The dolly trails its mains and network cables behind it, and they must not get under the wheels or round the handles, which stand 40 mm out. Please design a holder that leads them at least 150 mm out from the body before they hang down, tied at several points with ordinary cable ties.

Take the outer top edge of the rear skirt as datum, at the line of the screws. The skirt's top is flat and its side is vertical. It is 2 mm aluminium sheet, and a bar backs its side from 14 to 40 mm below the top. M5 threads are ready behind it: two in the top, 13 and 37 mm in from the edge, and one in the side, 28 mm below the top. The holder may stand out 260 mm at most, so that the dolly still passes a door.

Allow for somebody stepping on a cable: 100 N downward near the outer end. Studio use, black, 60 a year.

A flat strip would be the obvious holder, but 100 N at 186 mm is 18.6 N m. On a 24 × 3 mm strip that makes 18,600 / 36 = 517 MPa, well past what S235 stands.

So I fold a web down along one edge and a foot from the web's inner end, flat against the skirt. The foot reaches about 60 mm below the strip, but the skirt is bare sheet there and may give, so I count only on the lower edge of the bar behind it, 40 mm down. That leaves the strip at the skirt with some 465 N of pull, or 6.5 MPa. The web tapers from 62 mm deep at the skirt to 18 at the tip, following the bending moment.

It is one laser-cut blank of 3 mm steel with two folds, powder coated black. The strip reaches 200 mm out. Four pairs of 5 mm holes, 52 mm apart, take the ties; the holes of a pair are 10 mm apart, so each tie loops round the metal between them. Two screws hold the top and one the foot.

The outer end stands at shin height, and a step on a cable drags it over that edge; square-cut steel could cut both shin and cable. So the end's two outer corners, one on the strip and one on the web, have a radius of 6 mm. The flat blank's edges are rounded to 1 mm on both faces, before it is folded and coated. That goes all round, not just at the end, because the dolly travels with one of the holder's long sides in front.

The part in CadQuery (millimetres):

```python
"""Cable holder. z = 0 lies on the skirt's top and y = 0 on its side, with y outward; the line of the screws is at x = -2."""

import math
import cadquery as cq

CLEARANCE = {3: 3.4, 4: 4.5, 5: 5.5, 6: 6.6, 8: 9, 10: 11}
SKIRT_T = 2
BODY_W = 590
DECK_Z = 218
HANDLE_Z = 192
HOLDER_X, HOLDER_W, HOLDER_T, HOLDER_FROM, HOLDER_TO, HOLDER_WEB = -365, 30, 3, 250, 495, 56
HOLDER_ROUND = 6  # the two corners of its outer end
HOLDER_SCREW_X = HOLDER_X - 2
HOLDER_SCREW_XY = [(HOLDER_SCREW_X, y) for y in (258, 282)]  # the third screw is in its foot


def shifted(points, by):
    return [(x + by[0], y + by[1]) for x, y in points]


def fold(plane, length, t):
    """A quarter bend about the plane's origin, from its y axis to its x axis, with inner radius t."""
    c = math.sqrt(0.5)
    return (
        cq.Workplane(plane)
        .moveTo(0, t)
        .lineTo(0, 2 * t)
        .threePointArc((2 * t * c, 2 * t * c), (2 * t, 0))
        .lineTo(t, 0)
        .threePointArc((t * c, t * c), (0, t))
        .close()
        .extrude(length)
    )


t, end = HOLDER_T, HOLDER_TO - BODY_W / 2
start = HOLDER_FROM - BODY_W / 2
edge, reach = HOLDER_W / 2 - 2 * t, end - 2 * t

# The outer corners of strip and web. All edges of the flat blank are rounded to 1 mm before folding; they are drawn sharp.
strip = (
    cq.Workplane("XY", origin=(-HOLDER_W / 2, start, 0))
    .box(edge + HOLDER_W / 2, end - start, t, centered=False)
    .edges("|Z").edges(">Y").edges("<X")
    .fillet(HOLDER_ROUND)
)
web = (
    cq.Workplane("YZ", origin=(HOLDER_W / 2 - t, 0, 0))
    .polyline([(end, -t), (2 * t, -t), (2 * t, -t - HOLDER_WEB), (end, -t - 12)])
    .close()
    .extrude(t)
    .edges("|X").edges(">Y").edges("<Z")
    .fillet(HOLDER_ROUND)
)
foot = (  # lies on the skirt
    cq.Workplane("XY", origin=(-HOLDER_W / 2, 0, -t - HOLDER_WEB))
    .box(HOLDER_W - 2 * t, t, HOLDER_WEB - 2 * t, centered=False)
)
web_fold = fold(cq.Plane(origin=(edge, end, -t), xDir=(1, 0, 0), normal=(0, -1, 0)), reach, t)
foot_fold = fold(
    cq.Plane(origin=(edge, 2 * t, -3 * t), xDir=(1, 0, 0), normal=(0, 0, -1)), HOLDER_WEB - 2 * t, t
)
holder = strip.union(web_fold).union(web).union(foot_fold).union(foot)

foot_hole = (
    cq.Workplane("XZ")
    .center(HOLDER_SCREW_X - HOLDER_X, HANDLE_Z - DECK_Z - SKIRT_T)
    .circle(CLEARANCE[5] / 2)
    .extrude(-t)
)
screw_holes = (
    cq.Workplane("XY")
    .pushPoints(shifted(HOLDER_SCREW_XY, (-HOLDER_X, -BODY_W / 2)))
    .circle(CLEARANCE[5] / 2)
    .extrude(t)
)
strip_holes = (
    cq.Workplane("XY")
    .pushPoints([(x, 30 + 52 * k) for x in (-9.5, 0.5) for k in range(4)])
    .circle(5 / 2)
    .extrude(t)
)

result = holder.cut(foot_hole).cut(screw_holes).cut(strip_holes)
```
